Two crossed frames make a folding armchair open and shut, and each has two of these bars: 20,000 a year. I would like one shape for all four places.

Datum is the crossing pivot, on the bar's centre line.

- 334 below it is the foot pivot, 36 above the floor. A turned beech spacer with a 17.9 × 9 spigot is glued round it on the outer face.
- 162 above it a steel link turns on the outer face.
- 259 below it a stretcher, 36 along the bar and 24 thick, butts on the inner face.
- The bar's upper end meets the underside of a seat rail at 258.8. That joint sees 31 Nm in the plane of folding.

Pins are 6 mm. Nylon washers, 18 × 1.6, must stand 1.0 proud on the inner face at the crossing and on the outer face at the link. The bar swings from 41° to 80° above the floor and must not touch it.

Straight-grained beech, 40 × 20, puts its depth in the plane of folding. At the seat rail two 10 mm dowels stand 18 apart in the end: 31,000 / 18 = 1,720 N each. With their holes and the rounded edges taken out, the end has about 4,400 mm³, so 7.0 MPa.

The 20 mm thickness leaves 5 mm of wood on each side of those dowels. It also leaves 5 mm behind the stretcher's dowel holes, which are 15 deep.

The foot ends 24 beyond its pivot with 5 mm corners. Its furthest point is 29 from the pivot, so it clears the floor by nearly 7 at any angle.

The spacer's socket is 18 across and 10 deep. The washer seats are 18 across too, and 0.6 deep. Pivot holes are 6.3.

The bar is sawn to 617 from planed stock, routed from both faces, and bored at the end in a jig. Its features are symmetrical about the centre line, so the same piece fits left, right, front and rear. It is oiled with its glue faces bare.

CAD program (FreeCAD, mm):

```python
"""Brace bar, lying on its outer face: the origin is on that face at the crossing pivot, and X runs up the bar."""

from math import cos, radians, sin
import FreeCAD as App
import Part
from FreeCAD import Vector

BAR_ANGLE = 41
FOOT_TO_CROSS = 334  # along a brace bar
CROSS_TO_LINK = 162
PIVOT_HOLE = 6.3
EASE = 4  # radius on the long edges of the planed stock
LEG_W = 38
BAR_W = 40
BAR_T = 20
BAR_HEEL, BAR_CORNER = 24, 5  # end beyond the foot pivot, and its corner radius
STRETCHER_UP = 75
SEAT_RAIL_H = 44
RAIL_LOWER = 19
STOP_FLAT = 16
SPIGOT_L = 9
DOWEL_D = 10
DOWEL_L = 60
DOWEL_PITCH = 18
IN_BAR = 14
IN_SEAT_RAIL = 24
GLUE_ROOM = 1  # under each dowel and spigot
PIVOT_WASHER_D = 18
SEAT_DEPTH = 0.6  # each nylon washer sticks in a seat of its own diameter
COS, SIN = cos(radians(BAR_ANGLE)), sin(radians(BAR_ANGLE))
LEG_X = FOOT_TO_CROSS * COS
STOP_EDGE = (LEG_X - LEG_W / 2 - RAIL_LOWER * SIN) / COS  # lower edge of the seat rail's flat that stops against the legs, along the bar from the crossing
SHOULDER = STOP_EDGE + STOP_FLAT * SIN - SEAT_RAIL_H
BAR_END = -FOOT_TO_CROSS - BAR_HEEL
STRETCHER_AT = STRETCHER_UP - FOOT_TO_CROSS
PAIR = (-DOWEL_PITCH / 2, DOWEL_PITCH / 2)
BAR_DOWELS = [(STRETCHER_AT + x, 0) for x in PAIR]

UP, DOWN = Vector(0, 0, 1), Vector(0, 0, -1)

stock = Part.makeBox(SHOULDER - BAR_END, BAR_W, BAR_T, Vector(BAR_END, -BAR_W / 2, 0))
long_edges = [e for e in stock.Edges if e.BoundBox.XLength > BAR_W]
end_corners = [
    e for e in stock.Edges
    if e.BoundBox.XMax < BAR_END + 1 and e.BoundBox.ZLength > BAR_T / 2
]
outline = stock.makeFillet(BAR_CORNER, end_corners)
bar = stock.makeFillet(EASE, long_edges).common(outline)

holes = [
    Part.makeCylinder(PIVOT_HOLE / 2, BAR_T, Vector(x, 0, 0))
    for x in (-FOOT_TO_CROSS, 0, CROSS_TO_LINK)
]
holes += [
    # socket for the spacer
    Part.makeCylinder(PIVOT_WASHER_D / 2, SPIGOT_L + GLUE_ROOM, Vector(-FOOT_TO_CROSS, 0, 0), UP),
    Part.makeCylinder(PIVOT_WASHER_D / 2, SEAT_DEPTH, Vector(0, 0, BAR_T), DOWN),
    Part.makeCylinder(PIVOT_WASHER_D / 2, SEAT_DEPTH, Vector(CROSS_TO_LINK, 0, 0), UP),
]
holes += [
    Part.makeCylinder(DOWEL_D / 2, IN_BAR + GLUE_ROOM, Vector(x, y, BAR_T), DOWN)
    for x, y in BAR_DOWELS
]
holes += [
    Part.makeCylinder(
        DOWEL_D / 2, DOWEL_L - IN_SEAT_RAIL + GLUE_ROOM,
        Vector(SHOULDER, y, BAR_T / 2), Vector(-1, 0, 0),
    )
    for y in PAIR
]

for hole in holes:
    bar = bar.cut(hole)

result = bar.removeSplitter()
Part.show(result)
```
